A plate heat exchanger, 850 mm high and weighing 125 kg, rests on the floor of a shallow steel drip tray. It needs two supports behind it so that it can't tip when a truck carrying the cabinet brakes at 0.3 g; its centre of mass is 425 mm up. With the tray floor as datum, its back face offers M10 studs 20 mm long at heights of 150 and 700 mm, in two columns 172 mm either side of the middle. The tray's sides are 81 mm high and their inner faces stand 202 mm from the middle. Behind the exchanger there is 42 mm of clear tray, and condensate must be able to run forward along its floor. We need 400 supports a year.

Each support is a cantilever from the tray's side. Braking gives 125 × 9.81 × 0.3 = 368 N, half on each, acting 344 mm above the tray's edge: 63 Nm.

I fold a channel from 4 mm S235, 60 mm wide with 36 mm flanges pointing back. Its section modulus at the flange tips is about 2500 mm³, so the stress is 25 MPa. At 60 mm wide and centred on the studs, it just touches the tray's side, where it is welded. The flanges fit within the 42 mm behind the exchanger.

It runs from 10 to 740 mm above the floor. The gap below lets condensate pass, and the top reaches 40 mm beyond the upper stud. Two 11 mm holes take the studs, with the nuts inside the open channel. Laser-cut, folded, welded in place and powder coated.

CAD program (CadQuery, mm):

```python
"""Upright, drawn lying down: +X is up, x = 0 is 375 mm above the tray's floor, and the face at z = 0 meets the exchanger."""

import cadquery as cq

BASE_T = 4
CLEAR_M10 = 11
STUD_Z, UPRIGHT_W, UPRIGHT_Z = (150, 700), 60, (10, 740)  # heights over the exchanger's foot


def middle(span):
    return (span[0] + span[1]) / 2


def high(span):
    return span[1] - span[0]


def channel(t, length, width, depth):
    """Sheet folded down along both long edges; the inside radius is one thickness."""
    base = cq.Workplane("XY", origin=(0, 0, -depth))
    outside = (
        base.box(length, width, depth, centered=(True, True, False))
        .edges("|X and >Z")
        .fillet(2 * t)
    )
    inside = (
        base.box(length, width - 2 * t, depth - t, centered=(True, True, False))
        .edges("|X and >Z")
        .fillet(t)
    )
    return outside.cut(inside)


# takes the studs of the exchanger's back plate
upright = (
    channel(BASE_T, high(UPRIGHT_Z), UPRIGHT_W, 36)
    .faces(">Z")
    .workplane(origin=(0, 0, 0))
    .pushPoints([(z - middle(UPRIGHT_Z), 0) for z in STUD_Z])
    .hole(CLEAR_M10)
)

result = upright
```
